A fan wheel of 70 mm diameter needs its lower cover: a ring that closes the passages between the blades and leads the air in. It is joined to the wheel for good and turns with it at 22,000 rpm, building up 2,800 Pa.

Zero is the lower face of the wheel's disc, depths downward. Seven curved blades, 1.3 thick at the disc and 1.2 at their free edges, in glass-filled nylon, run from 15.7 to 33.4 mm radius, taken at the centres of their round ends. Seen from above, each follows an arc that lags clockwise by 41° at 24.55 radius and by 70° at the outer end. Their free edges lie on a cone, 7.7 deep at the inner end and 5.2 at the outer.

Below is a fixed floor, its top 11.0 deep and its underside 13.5 deep, with a 29 mm hole on the axis through which the air comes. Air that slips back between ring and hole is lost suction, yet the two must never touch. The fixed wall round the wheel has a bore of 76.6.

50,000 a year, damp air.

Leakage decides the shape. A short neck dips into the floor's hole to 12.5 deep, 27.8 across, so a gap of 0.6 runs round it. That gap is about 54 mm², against 491 mm² for the 25 mm eye. A closer gap would save air but leave less room for the scatter of bearing, wheel and floor.

From the neck a cone 1.4 thick rises 3 mm to the rim at 35 radius, following the blades' edges. It passes 2 mm over the floor at its lowest place.

Seven curved grooves, 0.6 deep, take the blade edges. They set the ring's angle and hold the melt when it is welded by ultrasound; 0.8 mm of wall stays behind them. In grooves that fit the blades without play and have a flat floor, nothing would start the melt and it would have nowhere to go. So each groove is wider than the blade by 0.15 on each side and has a pointed ridge along its floor, 0.5 high and 0.6 wide, whose 0.15 mm² of section melts into the 0.18 mm² beside the blade. A lower ridge won't do, for nylon melts and sets again within a few degrees. The blades must reach the grooves' floor to keep the ring at its depth, so the wheel's designer is asked to make them 0.2 longer: 7.9 deep at the inner end and 5.4 at the outer. The welding fixture centres the ring by its eye, since the play in the grooves could put the wheel out of balance. The same glass-filled nylon as the blades makes that weld possible. The ring has no undercut along its axis, so it is injection moulded in a plain mould parted at the rim.

CAD program (CadQuery, mm):

```python
"""Impeller shroud. z points up, and the lower face of the wheel's disc, the brief's zero, lies at z = 28.5."""

from math import cos, radians, sin
import cadquery as cq

RIB_DRAFT = 0.5
IMPELLER_R = 35
EYE_R = 12.5
DISC_Z = 28.5
BLADES = 7
BLADE_T = 1.3
BLADE_SWEEP = 70
SHROUD_Z = 19.5
SHROUD_RISE = 3
SHROUD_T = 1.4
NECK_Z = 16
GROOVE_DEEP = 0.6
GROOVE_PLAY = 0.15  # on each side of a blade, room for the melt
RIDGE_H = 0.5
RIDGE_W = 0.6


def polar(r, angle):
    return r * cos(radians(angle)), r * sin(radians(angle))


def turned(points):
    """A body of revolution about z through the corners (r, z)."""
    return cq.Workplane("XZ").polyline(points).close().revolve(360, (0, 0, 0), (0, 1, 0))


def blade_line(inner, outer, sweep_back):
    """The arc that the first blade follows."""
    points = polar(inner, 0), polar((inner + outer) / 2, -0.58 * sweep_back), polar(outer, -sweep_back)
    return cq.Edge.makeThreePointArc(*(cq.Vector(x, y, 0) for x, y in points))


def shroud_top(r):
    return SHROUD_Z + SHROUD_T + SHROUD_RISE * (r - EYE_R - SHROUD_T) / (IMPELLER_R - EYE_R - SHROUD_T)


def blade_groove():
    """Room for the first blade, which reaches the groove's floor, and for the melt beside it."""
    line = blade_line(EYE_R + 3.2, IMPELLER_R - 1.6, BLADE_SWEEP)
    half = BLADE_T / 2 + GROOVE_PLAY

    def beside(k, distance):
        way = line.tangentAt(k)
        return line.positionAt(k) + cq.Vector(-way.y, way.x, 0) * distance

    start = beside(0, half)
    groove = (
        cq.Workplane("XY", origin=(0, 0, DISC_Z))
        .moveTo(start.x, start.y)
        .threePointArc(beside(0.5, half), beside(1, half))
        .threePointArc(line.positionAt(1) + line.tangentAt(1) * half, beside(1, -half))
        .threePointArc(beside(0.5, -half), beside(0, -half))
        .threePointArc(line.positionAt(0) - line.tangentAt(0) * half, start)
        .close()
        .extrude(SHROUD_Z - DISC_Z, taper=RIB_DRAFT)
    )
    return groove.cut(
        turned([(0, NECK_Z), (IMPELLER_R, NECK_Z), (IMPELLER_R, shroud_top(IMPELLER_R) - GROOVE_DEEP), (0, shroud_top(0) - GROOVE_DEEP)])
    )


def weld_ridge():
    """The pointed ridge along the first groove's floor, which starts the weld; its root is sunk in the floor."""
    line, root = blade_line(EYE_R + 3.2, IMPELLER_R - 1.6, BLADE_SWEEP), 0.25
    half = RIDGE_W / 2 * (1 + root / RIDGE_H)
    sections = []
    for k in range(9):
        spot, way = line.positionAt(k / 8), line.tangentAt(k / 8)
        plane = cq.Plane(
            origin=(spot.x, spot.y, shroud_top(spot.Length) - GROOVE_DEEP),
            xDir=(-way.y, way.x, 0),
            normal=(way.x, way.y, 0),
        )
        corners = [(-half, -root), (half, -root), (0, RIDGE_H)]
        sections.append(cq.Wire.makePolygon([plane.toWorldCoords(p) for p in corners], close=True))
    return cq.Workplane(obj=cq.Solid.makeLoft(sections))


neck = EYE_R + SHROUD_T
first_groove = blade_groove()
first_ridge = weld_ridge()
shroud = turned([
    (EYE_R, NECK_Z),
    (neck - 0.05, NECK_Z),
    (neck, SHROUD_Z),
    (IMPELLER_R, SHROUD_Z + SHROUD_RISE),
    (IMPELLER_R, shroud_top(IMPELLER_R)),
    (neck, shroud_top(neck)),
    (EYE_R + 0.1, SHROUD_Z),
])
for k in range(BLADES):
    angle = 360 / BLADES * k
    shroud = shroud.cut(first_groove.rotate((0, 0, 0), (0, 0, 1), angle))
    shroud = shroud.union(first_ridge.rotate((0, 0, 0), (0, 0, 1), angle))

result = shroud
```
